Two of these go in each prosthetic leg, one under the knee and one on the ankle, 600 a year. A tube with a four-screw receiver clamps onto both, and the fitter tilts it up to 7 degrees to line up the leg.

Call the aluminium face it sits on z = 0. It has an M14 × 1 hole with at least 16.5 mm of thread, crossed by a 3 mm pin at z = −10.5. The pyramid has to stand square to that pin. A plastic cover surrounds the joint up to z = 4.6, with an opening 28.8 mm wide.

The receiver needs a dome of 25 mm radius centred at z = −8.6, ending at z = 15. On it stands the standard male pyramid: 16 mm across the top, flanks undercut 14 degrees, about 12 mm tall.

Each step bends the joint with up to 156 N m. Rain and sweat reach it.

Every step tries to open this joint, so what matters most is that the stub keeps its preload. It is tightened to 70 N m, about 28 kN, and waisted to 10 mm between face and thread. At 28,000 / 78.5 mm² = 357 MPa the waist stretches like a spring, and the thread sees less of each step. Radii of 2 mm lead into it.

That stress, and a pyramid neck only 11.5 mm square, ask for stainless steel 420 tempered to 34 HRC. It is turned in two chuckings, and a dovetail cutter mills the flanks.

A 28 mm boss passes through the cover. The dome spreads out above it from z = 5, to 41 mm, so it clears the cover by 0.4 mm and still gives the receiver a seat when tilted.

Two crossed holes of 3.5 mm offer the pin four positions a turn. A shim, 0.3 mm nominal, brings the nearest one into line when the stub is tight.

The part in FreeCAD (millimetres):

```python
"""Pyramid adapter."""

import math
import FreeCAD as App
import Part
from FreeCAD import Vector


def tan(angle):
    return math.tan(math.radians(angle))


PYRAMID_FLATS, PYRAMID_D, PYRAMID_FLANK, PYRAMID_UNDERCUT = 16, 19.5, 9, 14
COLLAR_D, COLLAR_H, CROWN, CROWN_R = 16.5, 2, 0.8, 30
DOME_R, DOME_RISE = 25, 23.6  # the spherical seat, and its centre under the collar
STUB_D = 14
STUB_L = 15.5
WAIST_D, WAIST_R, WAIST_END = 10, 2, -6.5  # an adapter's stub stretches in its waist, and so keeps its preload at each step
TIMING_SHIM = 0.3  # picked from 0.2 to 0.45 in steps of 0.01, so that the tight stub stands square, with one of its two cross holes at the pin
CROSS_PIN_DEPTH = 10.5
CROSS_HOLE_D = 3.5
ADAPTER_BOSS_D, ADAPTER_BOSS_H, ADAPTER_SEAT = 28, 5, 15


def half_section(profile):
    """The section of a turned piece from (diameter, z) points; a third number is the radius of the arc that ends there."""
    edges = []
    for a, b in zip(profile[-1:] + profile[:-1], profile):
        start, end = Vector(a[0] / 2, 0, a[1]), Vector(b[0] / 2, 0, b[1])
        if len(b) > 2:
            # a positive radius bulges to the left of the way from start to end
            chord = end - start
            sagitta = abs(b[2]) - math.sqrt(b[2] ** 2 - (chord.Length / 2) ** 2)
            left = Vector(-chord.z, 0, chord.x) / chord.Length
            middle = (start + end) * 0.5 + left * math.copysign(sagitta, b[2])
            edges.append(Part.Arc(start, middle, end).toShape())
        else:
            edges.append(Part.LineSegment(start, end).toShape())
    return Part.Face(Part.Wire(edges))


def dome_d(below_seat):
    """Diameter of the spherical seat so far under the collar."""
    return 2 * math.sqrt(DOME_R ** 2 - (DOME_RISE - below_seat) ** 2)


def solid_of(profile):
    """The section of a turned piece without a bore."""
    return half_section([(0, profile[0][1]), *profile, (0, profile[-1][1])])


PYRAMID_H = COLLAR_H + PYRAMID_FLANK
PYRAMID_NECK = PYRAMID_FLATS / 2 - PYRAMID_FLANK * tan(PYRAMID_UNDERCUT)
STUB_CORE = STUB_D - 1.5


def stub(length):
    return [(STUB_CORE, -length), (STUB_D, 0.75 - length)]


def pyramid_blank(z, collar=COLLAR_D):
    return [(collar, z + COLLAR_H), (PYRAMID_D, z + PYRAMID_H - 3), (PYRAMID_D, z + PYRAMID_H - CROWN), (2, z + PYRAMID_H + CROWN, -CROWN_R)]


DOME_BASE_D = dome_d(ADAPTER_SEAT - ADAPTER_BOSS_H - 0.6)
WAIST = [(STUB_D, WAIST_END), (WAIST_D, WAIST_END + WAIST_R, WAIST_R), (WAIST_D, TIMING_SHIM - WAIST_R), (WAIST_D + 2 * WAIST_R, TIMING_SHIM, WAIST_R)]
ADAPTER_PROFILE = [*stub(STUB_L), *WAIST, (ADAPTER_BOSS_D, TIMING_SHIM), (ADAPTER_BOSS_D, ADAPTER_BOSS_H), (DOME_BASE_D, ADAPTER_BOSS_H), (DOME_BASE_D, ADAPTER_BOSS_H + 0.6),
                   (COLLAR_D, ADAPTER_SEAT, -DOME_R), *pyramid_blank(ADAPTER_SEAT)]
profile = ADAPTER_PROFILE
seat = ADAPTER_SEAT
pin_depth = CROSS_PIN_DEPTH

origin, z_axis = Vector(0, 0, 0), Vector(0, 0, 1)

flank_points = [(PYRAMID_NECK, seat + COLLAR_H), (12, seat + COLLAR_H), (12, seat + PYRAMID_H + 1), (PYRAMID_FLATS / 2 + tan(PYRAMID_UNDERCUT), seat + PYRAMID_H + 1)]
flank_wire = Part.makePolygon([Vector(x, -12, z) for x, z in flank_points + flank_points[:1]])
flank = Part.Face(flank_wire).extrude(Vector(0, 24, 0))

part = solid_of(profile).revolve(origin, z_axis, 360)
for angle in range(0, 360, 90):
    part = part.cut(flank.rotated(origin, z_axis, angle))
part = part.removeSplitter()

cross_hole = Part.makeCylinder(CROSS_HOLE_D / 2, 2 * STUB_D, Vector(0, 0, -STUB_D))
cross_hole = cross_hole.rotated(origin, Vector(1, 0, 0), 90).translated(Vector(0, 0, -pin_depth))
for angle in (90, 0):
    part = part.cut(cross_hole.rotated(origin, z_axis, angle))

result = part.removeSplitter()
Part.show(result)
```
